- Carries one side of a honey extractor's clear lid on a hinge pin, and works the switch that cuts the drive.
- Datum: the pin's axis, with the lid side as +y. The pin is a 5 mm centre-grooved one (ISO 8742, 40 mm long) and must turn with the leaf.
- The hinge block's slot is 23 mm wide at the pin. On some leaves a spring washer needs 0.8 mm on each side.
- The drive housing's corner lies 32 mm from the axis, and the lid must swing past it.
- The lid is fixed by two 4.2 mm screws at x = ±12.5, y = 12.
- Switch plunger: tip at y = -12.7, 21.7 mm below the axis, moving along y. It closes after 0.8 mm of its 3.2 mm. With the lid shut, the leaf is turned 1.4° past level, lid side down.
- Two leaves share a 0.7 kg lid, its weight 100 mm from the axis.
- Damp, honey. 6,000 a year.

To clear a corner 32 mm from the pin, the lid has to hang lower than that. The leaf therefore ends in a flat pad 33 mm below the axis.

Round the pin it is about 21.4 mm wide, which leaves 0.8 mm on each side in the slot. From 9 mm below the axis it widens to 44 mm, for a broad seat on a brittle lid. The pin's hole is 4.96 mm, and the ridges at the middle of the grooved pin bite in it. A plain pin would have only 0.04 mm of press, which moulding scatter and creep can use up.

A nose 4 mm wide reaches to y = -13.9 and pushes the plunger. With the lid shut it presses in about 1.5 mm: past the 0.8 mm where the switch closes, and well short of the end of its travel.

PA6-GF30 suits the screws and the damp. The leaf is hollow toward the lid, with 2.5 mm walls (2.1 mm at the slope on the lid side), two ribs and cored screw bosses with 3.4 mm pilots. The mould parts at the pad, and one side pin makes the hole.

The part in CadQuery (millimetres):

```python
"""Hinge leaf. Its origin lies on the pin; it is hollow toward the lid."""

import cadquery as cq

PIN_D = 5
WALL = 2.5
DRAFT = 1
PIN_DRAFT = 0.6
HINGE_W = 44
KNUCKLE_W = 22
NOSE_Y = 13.9
NOSE_W = 4
NOSE_H = 16
PIN_SEAT = PIN_D - 0.04
LEAF_H, LEAF_L, LEAF_R, LEAF_SHOULDER, LEAF_SCREWS = 33, 22, 6.5, 9, [(-12.5, 12), (12.5, 12)]
PILOT = 3.4


def leaf_body(inset):
    r, pad = LEAF_R, -LEAF_H
    length, middle = LEAF_L + r + 1 - 2 * inset, (LEAF_L - r - 1) / 2
    base = cq.Workplane("XY", origin=(0, middle, pad))

    plate = cq.Sketch().rect(HINGE_W - 2 * inset, length).vertices().fillet(3 - inset)
    shoulders = base.placeSketch(plate).extrude(-LEAF_SHOULDER - inset - pad, taper=DRAFT)
    knuckle = base.rect(KNUCKLE_W + 0.6 - 2 * inset, length).extrude(
        (-5 if inset else r) - pad, taper=DRAFT
    )

    side = (
        cq.Workplane("YZ")
        .polyline(
            [
                (inset - r, 0),
                (inset - r - 2, pad),
                (LEAF_L + 1, pad),
                (LEAF_L + 1 - inset, pad + 10),
                (r * 0.85 - inset, r * 0.5),
            ]
        )
        .close()
        .extrude(HINGE_W, both=True)
    )
    barrel = cq.Workplane("YZ").circle(r - inset).extrude(HINGE_W, both=True)
    return shoulders.union(knuckle).intersect(side.union(barrel))


pad, (x, y), back = -LEAF_H, LEAF_SCREWS[1], LEAF_R + 1

# The hollow leaves the screw bosses and the ribs standing
bosses = cq.Workplane("XY").pushPoints(LEAF_SCREWS).circle(8.6 / 2).extrude(pad, taper=PIN_DRAFT)
cross_rib = cq.Workplane("XY", origin=(0, y, 0)).rect(2 * x, 2).extrude(pad + 1, taper=PIN_DRAFT)
long_rib = (
    cq.Workplane("XY", origin=(0, (y - back) / 2, 0))
    .rect(2, y + back)
    .extrude(pad + 1, taper=PIN_DRAFT)
)
hollow = leaf_body(WALL).cut(bosses).cut(cross_rib).cut(long_rib)

pilots = (
    cq.Workplane("XY", origin=(0, 0, pad))
    .pushPoints(LEAF_SCREWS)
    .circle(PILOT / 2)
    .extrude(-LEAF_SHOULDER - 3 - pad, taper=PIN_DRAFT)
)
nose = (
    cq.Workplane("XY", origin=(0, (1 - NOSE_Y - back) / 2, pad))
    .rect(NOSE_W, NOSE_Y - back + 1)
    .extrude(NOSE_H, taper=DRAFT)
)
pin = cq.Workplane("YZ").circle(PIN_SEAT / 2).extrude(HINGE_W / 2, both=True)

result = leaf_body(0).cut(hollow).cut(pilots).union(nose).cut(pin)
```
